A pressure insole in an exoskeleton's shoe sends its signal up a thin lead to the ankle drive. The lead flexes with every step and must be held where it reaches the drive, so that its plug feels none of this.

Interfaces, measured from the drive's axis and the underside of its flange:
- the flange is 95 mm across, and below it the drive's barrel is 81 mm across;
- one M3 screw position at 43.5 mm radius, reached from below;
- the lead, 3 mm in diameter, passes at 52 mm radius and 4 mm below the flange, square to the radius.

The holder must not turn about its screw. The lead is replaced with the insole, so it should go in and out without tools. Expect sweat, dust and knocks near the floor. Ten are needed a year.

One screw and a lead that snaps in make this a small springy part, and ten a year don't pay for a mould. It is printed in PA12 powder.

A 4 mm thick ear, 10 mm wide, lies under the flange. Its straight inner edge stands 0.1 mm off the barrel. If the clip starts to turn, a corner of that edge meets the barrel, so a second screw isn't needed.

The lead runs through an eye at the outer end. The eye is 2.85 mm wide, 5% under the lead's diameter, so it grips the sleeve over the full 10 mm. The mouth is 2.25 mm and opens downward, away from the flange: the soft lead is pressed through by thumb and doesn't fall out. At least 1.5 mm of nylon stands on each side of the eye.

The part in build123d (millimetres):

```python
"""Lead clip. Holds the insole's lead under the ankle drive's flange.

z runs along the drive's axis, with z = 0 on the motor's face; the flange's underside lies at z = -13.
"""

from build123d import *

CLEAR = {3: 3.4, 4: 4.5, 5: 5.5}
BARREL_D = 81
FLANGE_UNDER = -13
FLANGE_SCREW_R = 43.5
EAR_T = 4
LEAD_D = 3
EYE_GRIP, EYE_MOUTH = 0.95, 0.75  # of a cable's diameter: it is pressed in through the mouth, and the eye grips its sleeve
CLIP_W = 10
LEAD_CLIP_R = 52


def circles(places, diameter, z=0.0):
    with BuildSketch(Plane.XY.offset(z)) as spots:
        with Locations(*places):
            Circle(diameter / 2)
    return spots.sketch


def open_eye(diameter, depth):
    """The cut for a cable, with its mouth toward +y."""
    with BuildSketch() as cut:
        Circle(EYE_GRIP * diameter / 2)
        Rectangle(EYE_MOUTH * diameter, depth, align=(Align.CENTER, Align.MIN))
    return cut.sketch


with BuildPart() as clip:
    with BuildSketch(Plane.XZ):
        with Locations((BARREL_D / 2 + 0.1, FLANGE_UNDER)):
            Rectangle(LEAD_CLIP_R + LEAD_D - BARREL_D / 2, EAR_T, align=(Align.MIN, Align.MAX))
        with Locations((LEAD_CLIP_R, FLANGE_UNDER - EAR_T)):
            Rectangle(2 * LEAD_D, 2 * LEAD_D)
        with Locations(Location((LEAD_CLIP_R, FLANGE_UNDER - EAR_T), 180)):
            add(open_eye(LEAD_D, LEAD_D), mode=Mode.SUBTRACT)
    extrude(amount=CLIP_W / 2, both=True)
    extrude(circles([(FLANGE_SCREW_R, 0)], CLEAR[3], FLANGE_UNDER), amount=-EAR_T, mode=Mode.SUBTRACT)

result = clip.part
```
